The battery of a quadcopter slides forward into its bay. This part lets it pass, then holds it until a thumb presses the part down.

Datum: middle of the part's guide, z = 0 at the battery's underside, y aft.

- Battery's rear face when home: y = -3.5. It may push aft with 100 N in a hard stop.
- Guide pocket: 17.6 x 6.6 mm at its floor, z = -37.5, opening upward by 0.6° a side.
- Travel: 4.5 mm down, ending on that floor.
- A fixed 3 mm cross pin at z = -11 limits the upward travel.
- Spring: 4 mm outside, foot at z = -39.5, 13 mm long with the part up; 9 N when pressed.
- Thumb reaches it from behind, through a recess 12.6 mm wide.
- Outdoors, in grit and rain. 300 a year.

A thumb presses well behind the guide, so tilting and jamming are the main risk. I give the latch a stem that reaches down to z = -33, about 30 mm below the tab. With friction of 0.3 and a thumb 12 mm off the axis, 7 mm would be the limit. The stem narrows toward its foot in thickness, like the pocket, with about 0.2 mm of play a side.

The head stands 3.5 mm above the battery's underside, with an upright front face that takes the push. Behind it a ramp falls 4 mm over 6 mm, so the incoming battery presses the latch down itself. The 4.5 mm of travel then clears the battery by 1 mm.

The tab is 12 mm wide and 3 mm thick. The pin runs in a 3.2 mm slot, and a 4.4 mm bore in the foot holds the spring. I mill it from 6061-T6 plate on both sides and anodise it against wear.

The model, in CadQuery:

```python
"""Latch. The battery presses the ramp down as it slides in; the long stem keeps it upright under a thumb"""

import math
import cadquery as cq

LATCH_SIZE = (18, 7)
LATCH_FOOT = -33
LATCH_TAB = (12, 12)
LATCH_TRAVEL = 4.5
LATCH_PIN_D = 3
LATCH_PIN_Z = -11
LATCH_FLOOR = LATCH_FOOT - LATCH_TRAVEL - 2
LATCH_SPRING = 13
SPRING_D = 4
LATCH_SLOT_Z = LATCH_PIN_Z + LATCH_TRAVEL / 2 + 0.25

half, reach, taper = LATCH_SIZE[1] / 2, LATCH_TAB[1], -LATCH_FOOT * math.tan(math.radians(0.6))

# Stem, ramp and thumb tab in one profile
latch = (
    cq.Workplane("YZ")
    .polyline([
        (taper - half, LATCH_FOOT),
        (half - taper, LATCH_FOOT),
        (half, -3.5),
        (reach, -3.5),
        (reach, -0.5),
        (half, -0.5),
        (1 - half, 3.5),
        (-half, 3.5),
        (-half, -0.5),
    ])
    .close()
    .extrude(LATCH_SIZE[0] / 2 - taper, both=True)
)

# Root of the tab, then its tip
latch = (
    latch.edges("|X")
    .edges(cq.selectors.BoxSelector((-1, half - 0.1, -4), (1, half + 0.1, 0)))
    .fillet(3.3)
)
latch = latch.edges("|X and >Y").fillet(1)

# The tab is narrower than the stem
side_width = LATCH_SIZE[0] - LATCH_TAB[0] / 2
side_x = LATCH_TAB[0] / 2 + side_width / 2
sides = (
    cq.Workplane("XY", origin=(0, 0, LATCH_FOOT))
    .pushPoints([(side_x, (half + reach) / 2), (-side_x, (half + reach) / 2)])
    .rect(side_width, reach - half)
    .extrude(3.5 - LATCH_FOOT)
)

# Slot for the pin
slot_width = LATCH_PIN_D + 0.2
slot = (
    cq.Workplane("YZ")
    .center(0, LATCH_SLOT_Z)
    .slot2D(LATCH_TRAVEL + 0.3 + slot_width, slot_width, 90)
    .extrude(LATCH_SIZE[0], both=True)
)

# Pocket for the spring
spring = (
    cq.Workplane("XY", origin=(0, 0, LATCH_FLOOR))
    .circle((SPRING_D + 0.4) / 2)
    .extrude(LATCH_SPRING)
)

result = latch.cut(sides).cut(slot).cut(spring)
```
